The tool of a robot is turned by a small servo motor through a reducer. This part sits on the motor's shaft and drives the reducer's two spur gears. Distances are from the motor's mounting face, in mm.
- Shaft: 19 across, 35 long, with a key 6 wide and an M5 thread in its end.
- Lip seal for a 30 mm shaft, from 4 to 11; it keeps grease out of the motor.
- Spur gears: 35 teeth, module 1, from 58 to 64, their axes 30 off centre.
- The part goes in through a hole 32 across.
- Peak torque 2.9 N m, 3,360 rpm.
- The motor must come off with this part on it.
- One per robot, 300 a year.

Axes 30 off centre and 35 teeth leave 2 × 30 − 35 = 25 teeth here. Their tips measure 27 across, so the gear passes the 32 mm hole and comes out with the motor.

It is one piece of 16MnCr5, turned, keyed, hobbed and case-hardened, then ground in the bore and on the seal's land. The hub is 30 across to suit the seal, and runs to 40 mm from the motor's face. From there a 22 mm shank carries the teeth; it lies below their root circle of 22.5, so the hob runs out freely.

The teeth run from 57.5 to 65 and so cover the spur gears fully. Each mesh carries 2.9 / 0.0125 / 2 = 116 N. A long M5 screw, its head sunk inside the gear's end, draws the hub onto the shaft, and the key takes the torque.

The model, in build123d:

```python
"""J4 input gear."""

import math
from functools import cache
from types import SimpleNamespace as Sizes
from build123d import *

LEAD_IN = 0.8
CLEAR = {2: 2.4, 3: 3.4, 4: 4.5, 5: 5.5, 6: 6.6, 8: 9, 10: 11, 12: 13.5}
COUNTERBORE = {4: 8, 5: 10, 6: 11, 8: 14, 10: 17.5}
SMALL = Sizes(frame=80, notch=14, flange=8, length=132, spigot_d=70, spigot_l=3, circle=90, screw=5, screw_l=16, shaft_d=19, shaft_l=35,
              stator_d=70, rotor_d=38, stack=(18, 72), brake=(88, 108), bearing=(20, 42, 12), seal=(20, 30, 5), hub_gap=4)
KEY_W = 6
KEY_OUT = 2.8
END_SCREW = 5
J4 = Sizes(hub=47, race=52, length=39, nose=(55, 6, 26), flange=(71, 26, 52), spigot=None, seal=(7, 10.5), bearings=(11, 32), bearing_w=6,
           discs=(18, 25), disc_w=7, pins=40, pin_r=2, throw=0.8, cam_r=9, journal_r=6, bore_r=16, disc_bore_r=17,
           cranks=(0, 180), module=1, sun=25, spur=35, gears=(40, 46),
           bolt=6, bolt_l=20, bolt_r=42.5, bolt_deep=11, bolt_at=[land + k * 22 for land in (90, 270) for k in (-1, 0, 1)], dowel=(41.5, 30),
           screw=5, screw_r=65, screw_grip=19, screw_l=25, screw_at=range(15, 360, 30), face_ring=(67, 2), grams=(1720, 1220, 85, 180, 70, 5))
BACKLASH = 0.08
J4_MOTOR_Z = -13
J4_FACE_Z = -31
HUB_D, HUB_END, KEY_RELIEF, END_ENGAGED = {22: 36, 19: 30}, 5, 4, 11  # an input gear's hub, by motor shaft


def polar(r, degrees, x=0, y=0):
    return x + r * math.cos(math.radians(degrees)), y + r * math.sin(math.radians(degrees))


def up(z, x=0, y=0):
    return Plane((x, y, z))


def down(z, x=0, y=0):
    return Plane((x, y, z), x_dir=(1, 0, 0), z_dir=(0, 0, -1))


def outline(*points):
    """A polygon; a third number rounds that corner."""
    if sum(a[0] * b[1] - a[1] * b[0] for a, b in zip(points, points[1:] + points[:1])) < 0:
        points = points[::-1]
    with BuildSketch() as sketch:
        Polygon(*[p[:2] for p in points], align=None)
        for p in points:
            if len(p) > 2:
                fillet(sketch.vertices().sort_by_distance((*p[:2], 0))[0], p[2])
    return sketch.sketch


def rectangle(x0, x1, y0, y1, r=0):
    return outline(*[(x, y, r) if r else (x, y) for x, y in ((x0, y0), (x1, y0), (x1, y1), (x0, y1))])


def turned(profile, plane=Plane.XY):
    """A solid of revolution about the plane's normal."""
    with BuildPart() as part:
        revolve(Plane.XZ * outline(*profile), Axis.Z)
    return part.part if plane is Plane.XY else Location(plane) * part.part


def ring(r0, r1, z0, z1):
    return turned([(r0, z0), (r1, z0), (r1, z1), (r0, z1)])


def bore(d, depth, above=1, lead_in=0):
    """A flat-bottomed hole at each current location; it also clears what stands above the location."""
    mouth = [(d / 2 + lead_in, above), (d / 2 + lead_in, 0), (d / 2, -lead_in)] if lead_in else [(d / 2, above)]
    add(turned([(0, above), *mouth, (d / 2, -depth), (0, -depth)]), mode=Mode.SUBTRACT)


def seat(d, depth):
    """A fitting bore with a lead-in chamfer."""
    bore(d, depth, lead_in=LEAD_IN)


def gear_outline(module, teeth):
    """Involute spur teeth of 20 degrees, one of them on +x."""
    pitch_r, pressure = module * teeth / 2, math.radians(20)
    base_r, root_r, tip_r = pitch_r * math.cos(pressure), pitch_r - 1.25 * module, pitch_r + module

    def half_angle(r):
        lean = math.acos(min(base_r / r, 1))
        return math.degrees((math.pi * module / 2 - BACKLASH) / (2 * pitch_r) + math.tan(pressure) - pressure - math.tan(lean) + lean)

    start_r = max(base_r, root_r)
    radii = (start_r, (start_r + tip_r) / 2, tip_r)
    with BuildSketch() as sketch:
        with BuildLine():
            for k in range(teeth):
                mid, following = 360 * k / teeth, 360 * (k + 1) / teeth
                for way in (-1, 1):
                    ThreePointArc(*[polar(r, mid + way * half_angle(r)) for r in radii])
                    if start_r > root_r:
                        Line(*[polar(r, mid + way * half_angle(r)) for r in (root_r, start_r)])
                ThreePointArc(*[polar(tip_r, mid + way * half_angle(tip_r)) for way in (-1, 0, 1)])
                ThreePointArc(*[polar(root_r, a) for a in (mid + half_angle(root_r), (mid + following) / 2, following - half_angle(root_r))])
        make_face()
    return sketch.sketch


def input_gear_sizes(motor, module, teeth, z0, z1, screw_l):
    """Measured from the motor's flange, along its shaft."""
    return Sizes(motor=motor, module=module, teeth=teeth, z0=z0, z1=z1, screw_l=screw_l, seat=motor.shaft_l + screw_l - END_ENGAGED,
                 hub_r=HUB_D[motor.shaft_d] / 2, tip_r=module * (teeth + 2) / 2, shank_r=math.floor(module * (teeth - 2.5) - 0.2) / 2)


J4_REACH = J4_MOTOR_Z - J4_FACE_Z
J4_GEAR = input_gear_sizes(SMALL, J4.module, J4.sun, J4_REACH + J4.gears[0] - 0.5, J4_REACH + J4.gears[1] + 1, 30)


def input_gear_profile(g):
    """The outside, from the hub's mouth to the end of the teeth."""
    start, end = g.motor.hub_gap, g.motor.shaft_l + HUB_END
    hub = [(g.hub_r - 0.6, start), (g.hub_r, start + 1.5)]
    if g.z0 < end:
        return [*hub, (g.hub_r, g.z0), (g.tip_r, g.z0), (g.tip_r, g.z1)]
    return [*hub, (g.hub_r, end - 1), (g.hub_r - 1, end), (g.shank_r + 1, end), (g.shank_r, end + 1), (g.shank_r, g.z0), (g.tip_r, g.z0), (g.tip_r, g.z1)]


def input_gear(g):
    """A pinion on a hub that is keyed to the motor shaft and drawn onto its end by a screw."""
    motor = g.motor
    r, key_r = motor.shaft_d / 2, motor.shaft_d / 2 + KEY_OUT
    with BuildPart() as gear:
        add(turned([(0, motor.hub_gap), *input_gear_profile(g)[:-2], (0, g.z0)]))
        extrude(up(g.z0) * gear_outline(g.module, g.teeth), g.z1 - g.z0, dir=(0, 0, 1))
        with Locations(down(motor.hub_gap)):
            seat(motor.shaft_d, motor.shaft_l - motor.hub_gap)
        add(ring(0, key_r + 0.2, motor.shaft_l - KEY_RELIEF, motor.shaft_l), mode=Mode.SUBTRACT)  # the keyway's run-out
        extrude(rectangle(0, key_r, -KEY_W / 2, KEY_W / 2), motor.shaft_l - 1, mode=Mode.SUBTRACT)
        with Locations(up(g.seat)):
            bore(COUNTERBORE[END_SCREW], 0, above=g.z1)
            bore(CLEAR[END_SCREW], g.seat)
    return gear.part


@cache
def make_j4_input_gear():
    return input_gear(J4_GEAR)


result = make_j4_input_gear()
```
